The crawler's suction hood should gather sludge from beyond its own mouth. Design the deflector at its left front corner.

Measure from the front tip of the hood's left foot, on the foot's upper face, and sideways from the hood's centre plane. The foot is a flat strip; at its tip it lies between 192 and 206 from the centre. The hood's roof flank leans inward: its outside is about 196 from the centre at foot level and about 147 at 59 mm up. The deflector is welded to both.

A flap, 380 wide, swings out through the mouth and must pass. On its front it carries water jets. A flat guard bar, 14 wide, protects them; it lies on the deflector's upper edge, 58.6 up, and needs support to 60 ahead of the tip.

The two front corners push with up to 2 kN against deposit or a wall, and one that strikes alone may take it all. 25 a year.

One strip of 4.76 mm stainless 304, laser-cut and bent once, does all three jobs. Its front leg runs straight ahead, 203 from the centre, so it stands on the foot and leaves 10 mm beside the flap. Twenty millimetres behind the foot's tip it turns inward by 48 degrees and runs back to the roof, which leads the sludge toward the mouth.

The root is cut along the leaning flank with a small gap for the weld. Foot and roof both hold the plate, on seams about 60 degrees apart. If this corner strikes alone, 2 kN on its nose still bend the plate about the root, on a lever of 34: 68 Nm. The root is 86 long, so its section modulus is 86 x 4.76² / 6 = 325 mm³, and the stress along it averages 209 MPa. With an average so near the 210 MPa at which 304 yields, the peaks pass it, and such a blow may leave the plate slightly bent. It doesn't fold: once it yields through its whole thickness, the root holds 86 x 4.76² / 4 x 210 = 102 Nm, half as much again as the blow brings. The guard bar takes a share besides, as it is welded to the deflector and to the roof.

The upper edge is level at 58.6, where the guard lies on it. The front leg reaches 60 beyond the tip. There its lower edge climbs from the foot to 5 below the top, so the nose can't dig in. The bend has an inside radius of 5. At the foot the leg behind it is only 7 long, too short to rest on the press brake's die, so the blank is left longer there and trimmed to the flank after bending.

The part in CadQuery (millimetres):

```python
"""Left wing, the deflector. The origin is in the hood's centre plane, 154 behind the foot's tip and 93.1 above its upper face; x points aft, z up, and the left side is -y."""

import math
import cadquery as cq

T3 = 3.04
T5 = 4.76
T6 = 6.35
HOOD_T = T5
MITRE = (-1278, 103.5)
ROLL_FLAT = 5
WING_GAP = 1.4
ROOF_SLOPE, ROOF_RUN = 5, [86, (61, 30), ROLL_FLAT, (205, 36)]
SOLE_LOW = 1
HOOD_HEEL = (-1355, SOLE_LOW + T6)
FOOT_TOP = HOOD_HEEL[1] + T3
FOOT_TIP = -1432
WING_Y, WING_BEND, WING_FRONT, WING_TOP, WING_ANGLE = 203, -1412, -1492, 69, 48


def sin(degrees):
    return math.sin(math.radians(degrees))


def cos(degrees):
    return math.cos(math.radians(degrees))


def rolled(line, run, grow=0):
    """A line that sets off along x and goes through straights and clockwise bends (radius, angle); grow moves it outward."""
    turned = 0
    for step in run:
        if isinstance(step, tuple):
            radius, angle = step[0] + grow, step[1]
            chord, way = 2 * radius * sin(angle / 2), turned + angle / 2
            line = line.tangentArcPoint((chord * cos(way), -chord * sin(way)))
            turned += angle
        else:
            line = line.polarLine(step, -turned)
    return line


def roof(grow):
    """The right half of the space under the roof."""
    normal = cq.Vector(cos(ROOF_SLOPE), 0, sin(ROOF_SLOPE))
    section = cq.Workplane(cq.Plane(normal * 20, (0, 1, 0), normal))
    return rolled(section.moveTo(0, grow), ROOF_RUN, grow).hLineTo(0).close().extrude(-200)


def hood_wing():
    """The right one: it gathers sludge toward the mouth and carries a guard."""
    root = (WING_BEND + 90 * cos(WING_ANGLE), WING_Y - 90 * sin(WING_ANGLE))
    half = HOOD_T / 2
    across = (half * sin(WING_ANGLE), half * cos(WING_ANGLE))
    shift = half * math.tan(math.radians(WING_ANGLE / 2))
    outer = (WING_BEND + shift, WING_Y + half)
    inner = (WING_BEND - shift, WING_Y - half)
    middle = (FOOT_TOP + WING_TOP) / 2

    # bent sheet
    sheet = (
        cq.Workplane("XY", origin=(0, 0, FOOT_TOP))
        .polyline([
            (WING_FRONT, WING_Y + half),
            outer,
            (root[0] + across[0], root[1] + across[1]),
            (root[0] - across[0], root[1] - across[1]),
            inner,
            (WING_FRONT, WING_Y - half),
        ])
        .close()
        .extrude(WING_TOP - FOOT_TOP)
    )
    sheet = sheet.edges(cq.selectors.NearestToPointSelector((*inner, middle))).fillet(5)
    sheet = sheet.edges(cq.selectors.NearestToPointSelector((*outer, middle))).fillet(5 + HOOD_T)

    # side view, with the lower front corner cut away
    outline = (
        cq.Workplane("XZ")
        .polyline([
            (WING_FRONT, WING_TOP),
            (WING_FRONT, WING_TOP - 5),
            (FOOT_TIP, FOOT_TOP),
            (MITRE[0], FOOT_TOP),
            (MITRE[0], WING_TOP),
        ])
        .close()
        .extrude(-300)
    )
    sheet = sheet.intersect(outline).translate((-MITRE[0], 0, -MITRE[1]))

    # the edge along the roof is cut square to the sheet
    normal = cq.Vector(sin(WING_ANGLE), cos(WING_ANGLE), 0)
    along = cq.Vector(cos(WING_ANGLE), -sin(WING_ANGLE), 0)
    leg = cq.Plane((WING_BEND - MITRE[0], WING_Y, 0), along, normal)
    skin = cq.Face.makeFromWires(cq.Workplane(leg).rect(800, 800).wires().val())
    opening = skin.intersect(roof(half + WING_GAP).val()).Faces()[0]
    cutter = cq.Solid.extrudeLinear(opening.translate(normal * -HOOD_T), normal * (2 * HOOD_T))
    return sheet.cut(cq.Workplane(obj=cutter))


result = hood_wing().mirror("XZ")
```
